Warm air from a robot's electronics leaves through an upright slot with round ends, 226 × 20 mm, in each of two 4 mm thick plastic side walls. Each slot needs an insert that closes it to fingers, taken as 12 mm thick, yet leaves at least 1,500 mm² open. It must also hide the slot's cut edge from inside light. Behind the wall there is room to 8 mm from the outside face, where the frame begins. People and beds brush along the wall, so nothing may stand proud of it, and it is wiped daily with disinfectant. Production takes 400 inserts a year.

A single slit, 214 × 8 mm, gives about 1,700 mm² and is too narrow for a 12 mm finger. One long slit is also easier to wipe than a grille.

The insert goes in from behind. Its plug is 225.4 × 19.4, so it enters the slot with 0.3 mm of play all round, and its face stays 2 mm below the skin, out of reach of whatever brushes past. A flange 3 mm thick laps the wall by 4 mm on every side. That gives a ledge for bonding and covers the cut edge. In all it ends 7 mm from the outside face.

At 400 a year a mould isn't worth its cost, so it is printed from PA12 powder, flat, and painted black.

The model, in FreeCAD:

```python
"""Vent insert. x runs up the wall; z = 0 is the wall's outside face, and z points out."""

import FreeCAD as App
import Part
from FreeCAD import Vector

PANEL_T = 4
VENT_W = 20
VENT_H = 226
VENT_SUNK = 2


def slot(length, width, z, height):
    r = width / 2
    x = length / 2 - r
    a = Vector(-x, -r, z)
    b = Vector(x, -r, z)
    c = Vector(x, r, z)
    d = Vector(-x, r, z)
    outline = Part.Wire([
        Part.LineSegment(a, b).toShape(),
        Part.Arc(b, Vector(x + r, 0, z), c).toShape(),
        Part.LineSegment(c, d).toShape(),
        Part.Arc(d, Vector(-x - r, 0, z), a).toShape(),
    ])
    return Part.Face(outline).extrude(Vector(0, 0, height))


length = VENT_H
width = VENT_W
wall = PANEL_T
lap = 4
slit = 8
sunk = VENT_SUNK
flange = 3

vent = slot(length - 0.6, width - 0.6, -wall, wall - sunk)
vent = vent.fuse(slot(length + 2 * lap, width + 2 * lap, -wall - flange, flange))
vent = vent.removeSplitter()
vent = vent.cut(slot(length - width + slit, slit, -wall - flange, wall + flange))

result = vent
Part.show(result)
```
